We need a recess in the nose of a driverless tugger to hold its battery main switch, so that nothing catches the knob. Take the nose tip on the centreline as x = 0, rearward positive, with heights above the floor.

The nose skin's inner face is an arc of 397 mm radius about x = 400. It has a window 70 mm wide, from height 146 to 216. Two flat shelves will close the recess at those heights and are welded to it and to the nose.

The switch is fitted from behind at height 181. Its 52 mm knob reaches 26 mm ahead of its mounting face. Four M4 × 10 screws at ±26 mm each way come from the rear through its 6 mm flange. The knob must stay behind x = 5. The load is a hand's twist, indoors. 150 a year.

The knob has to sit behind the nose, and the switch has to screw on from the rear. A single U-shaped strip does both: laser cut from S235, bent twice, bored and tapped, welded to its shelves and powder coated with the body.

The inner faces are 70 mm apart, matching the window. The back plate runs from x = 32 to 36. With the switch on its rear face, the knob ends at x = 10.

I use 4 mm sheet because the screws thread straight into it. An M4 × 10 through the 6 mm flange has 4 mm left, one diameter of thread, and needs no nuts inside the pocket.

The knob passes a 53 mm hole, which leaves 8.5 mm of metal above and below. The bends have a 4 mm inside radius and start 4.5 mm from the knob's hole and about 3 mm from the screw holes. Holes cut in the flat want about 8 mm, twice the sheet, or the bending pulls them out of shape. So the laser cuts only the strip's outline, and all five holes are made after bending, from the open rear face. The side walls end at x = 4.9, where their outer corners meet the curved skin.

The part in CadQuery (millimetres):

```python
"""Switch pocket."""

import math
import cadquery as cq

SKIN = 3
PLATE = 4
NOSE_R = 400
POCKET_HALF, POCKET_Z, POCKET_BACK = 35, (146, 216), 32
SWITCH_Z, SWITCH_KNOB, SWITCH_SCREWS = sum(POCKET_Z) / 2, 52, 26


def channel(x, half, r):
    """A block from the lip back to x, its two rear upright edges rounded."""
    return (
        cq.Workplane("XY", origin=(lip, 0, POCKET_Z[0]))
        .box(x - lip, 2 * half, POCKET_Z[1] - POCKET_Z[0], centered=(False, True, False))
        .edges("|Z and >X")
        .fillet(r)
    )


lip = NOSE_R - math.sqrt((NOSE_R - SKIN) ** 2 - (POCKET_HALF + PLATE) ** 2)
pocket = channel(POCKET_BACK + PLATE, POCKET_HALF + PLATE, 2 * PLATE).cut(
    channel(POCKET_BACK, POCKET_HALF, PLATE)
)
pocket = (
    pocket.copyWorkplane(cq.Workplane("YZ", origin=(POCKET_BACK, 0, SWITCH_Z)))
    .circle((SWITCH_KNOB + 1) / 2)
    .cutBlind(PLATE)
    .copyWorkplane(cq.Workplane("YZ", origin=(POCKET_BACK, 0, SWITCH_Z)))
    .rarray(2 * SWITCH_SCREWS, 2 * SWITCH_SCREWS, 2, 2)
    .circle(4 / 2)
    .cutBlind(PLATE)
)

result = pocket
```
